- Keeps a scooter's handlebar grip tube from turning on the hinge that carries it, and covers the joint. Datum: the hinge's flat face, 39 x 39 mm on a body 40 mm square, and its centre.
- Grip tube: 22.2 mm in diameter. Its foot is 28.6 mm round with two flats 24 mm apart, 5.8 mm thick. One flat faces the hinge's tab. An M8 screw from the hinge's side pulls the foot hard onto the face once this part is on the tube.
- Hinge: a tab 7.6 mm wide stands 6 mm out of the face, between 17.1 and 19.7 mm from the centre.
- The clamp of a brake lever or throttle sits on the tube from 9 mm above the face.
- Twist from a hand: 100 N at 18 mm radius, about 2 N m.
- It goes on over the free end of the tube.
- Touched by hands, out in the rain; 6,000 a year.

Only 2 N m has to pass from the foot's flats to the hinge's tab. At the tab's 18 mm radius that is about 110 N, which glass-filled nylon carries easily. The clamp of the foot's own screw stays metal on metal, because this part lies round the foot and not under it.

It is a 40 mm square cover, 9 mm high, which fills the space up to the control clamp. That clamp keeps it in place, so it needs no screw. A pocket 6 mm deep follows the foot and its flats with 0.5 mm of play. A 23.2 mm hole slides over the tube, and a notch 8.2 mm wide takes the tab.

Further pockets leave a 3 mm roof and outer walls of 2.5 mm. All of them open toward the hinge, so the tool opens in a straight line. A 1.5 mm chamfer softens the edge near the rider's hand.

The part in build123d (millimetres):

```python
"""Stub flange. A cover that keys the stub's foot to the hinge's tab; the foot itself stands on the hinge."""

from build123d import *

DRAFT = 0.7
WALL = 3
GRID, HALF, EDGE = 40, 20, 2
SLOT = 8.2
TAB = 6
FLANGE = 9
STUB_D = 22.2
STUB_FOOT, STUB_FOOT_D, STUB_FLATS = 5.8, 28.575, 24


def rect(width, height, radius=0, at=((0, 0),)):
    with BuildSketch() as s:
        with Locations(*at):
            RectangleRounded(width, height, radius) if radius else Rectangle(width, height)
    return s.sketch


def span(x0, x1, y0, y1, radius=0):
    return rect(abs(x1 - x0), abs(y1 - y0), radius, [((x0 + x1) / 2, (y0 + y1) / 2)])


def disc(diameter, at=((0, 0),)):
    with BuildSketch() as s:
        with Locations(*at):
            Circle(diameter / 2)
    return s.sketch


def pull(sketch, start, end, draft=0, mode=Mode.ADD, plane=Plane.XY):
    """Extrudes a sketch from start to end along the plane's normal; with draft it narrows toward the end."""
    way = plane.z_dir * (end - start)
    faces = [plane.offset(start).location * face for face in sketch.faces()]
    return extrude([f if f.normal_at().dot(way) > 0 else -f for f in faces], amount=abs(end - start), taper=draft, mode=mode)


def cut(sketch, start, end, draft=0, plane=Plane.XY):
    pull(sketch, start, end, draft, Mode.SUBTRACT, plane)


CELL_OUT = HALF - WALL


def tab_notch(x=0, z=0, way=1):
    """Room for the hinge's tab, on the +y side."""
    with BuildPart() as notch:
        pull(span(x - SLOT / 2, x + SLOT / 2, CELL_OUT - 0.5, HALF + 2), z, z + way * (TAB + 0.3), DRAFT)
    return notch.part


def stub_foot(play):
    """The foot of a grip stub, whose two flats keep it from turning."""
    return disc(STUB_FOOT_D + play) & rect(GRID, STUB_FLATS + play)


with BuildPart() as p:
    pull(rect(GRID, GRID, EDGE), 0, FLANGE, DRAFT)
    chamfer(p.edges().group_by(Axis.Z)[-1], 1.5)
    with BuildSketch() as pockets:
        add(rect(2 * CELL_OUT + 1, 2 * CELL_OUT + 1, 1))
        add([stub_foot(4), rect(GRID, 12), rect(2, GRID), span(-6, 6, 0, HALF)], mode=Mode.SUBTRACT)
    cut(pockets.sketch, 0, FLANGE - WALL, DRAFT)
    cut(stub_foot(0.5), 0, STUB_FOOT + 0.2, DRAFT)
    cut(disc(STUB_D + 1), 0, FLANGE, DRAFT)
    add(tab_notch(), mode=Mode.SUBTRACT)

result = p.part
```
